- Pulls an upright wheel rod sideways into two notches so that a hand knob can lock its height. One per lawn edger, 30,000 a year.
- Datum: rod axis. The rod is 12.7 mm round, with a flat 4.6 mm from the axis on the knob side and a 14.5 mm head on top. It is threaded in head first.
- Pull: an M8 carriage bolt square to the rod, with a 20 mm head 4.5 mm high and an 8 mm square neck. Its head lies on the rod's side of this part.
- The bolt passes through a bracket web whose near face is 21 mm from the rod axis. The bracket's flanges leave 38 mm along the rod.
- Hand tightening pulls with about 1,500 N.
- Road splash and grit.

The rod must be gripped above and below the bolt, so the part is a U with an eye in each flange. It is 3 mm S355MC strip formed in a progressive die. Both eyes are drilled in line after bending, and the part is zinc plated.

The eyes are 15 mm so that the rod's 14.5 mm head passes. The U is 34 mm high, which leaves 2 mm to each bracket flange. With the rod pulled tight, the web stands 4.5 mm off the bracket, so the knob always clamps the rod first. The bolt head still clears the rod's flat by 4.4 mm.

A 9 mm square hole keeps the bolt from turning. Beyond each eye 6.5 mm of metal remains. At 750 N per flange, tear-out shear is 750 / (2 × 6.5 × 3) = 19 MPa.

The model, in FreeCAD:

```python
"""Clevis. The origin is on the bolt's axis at the back of the web; the clamped rod's axis is upright at x = -16.5.

KERB_X (rod axis) and CLEVIS_X (back of the web) are counted from the middle of the machine.
"""

import FreeCAD as App
import Part
from FreeCAD import Vector

PLATE = 3
NECK_HOLE = 9  # square, for the neck of a DIN 603 M8 carriage bolt
AXLE_D = 12.7
KERB_X = -137
CLEVIS_X, CLEVIS_W, CLEVIS_H, CLEVIS_BORE = -120.5, 32, 34, 15
CLEVIS_EYE = KERB_X - CLEVIS_X + (CLEVIS_BORE - AXLE_D) / 2


def edges_at(shape, x, direction):
    """The edges at x that run along direction."""
    return [
        e for e in shape.Edges
        if abs(e.CenterOfMass.x - x) < 1e-5
        and abs(e.tangentAt(e.FirstParameter).dot(direction)) > 0.999
    ]


def channel(height, width, tip):
    """A U with the back of its web on x = 0 and its flanges toward -x."""
    z = height / 2
    outer = Part.makeBox(-tip, width, height, Vector(tip, -width / 2, -z))
    outer = outer.makeFillet(2 * PLATE, edges_at(outer, 0, Vector(0, 1, 0)))
    inner = Part.makeBox(
        -tip, width + 2 * PLATE, height - 2 * PLATE,
        Vector(tip - PLATE, -width / 2 - PLATE, PLATE - z),
    )
    inner = inner.makeFillet(PLATE, edges_at(inner, -PLATE, Vector(0, 1, 0)))
    return outer.cut(inner)


drilled = True

tip = CLEVIS_EYE - 14
clevis = channel(CLEVIS_H, CLEVIS_W, tip)
clevis = clevis.makeFillet(5, edges_at(clevis, tip, Vector(0, 0, 1)))
clevis = clevis.cut(Part.makeBox(
    3 * PLATE, NECK_HOLE, NECK_HOLE,
    Vector(-3 * PLATE / 2, -NECK_HOLE / 2, -NECK_HOLE / 2),
))
if drilled:
    clevis = clevis.cut(
        Part.makeCylinder(CLEVIS_BORE / 2, 2 * CLEVIS_H, Vector(CLEVIS_EYE, 0, -CLEVIS_H))
    )

result = clevis
Part.show(result)
```
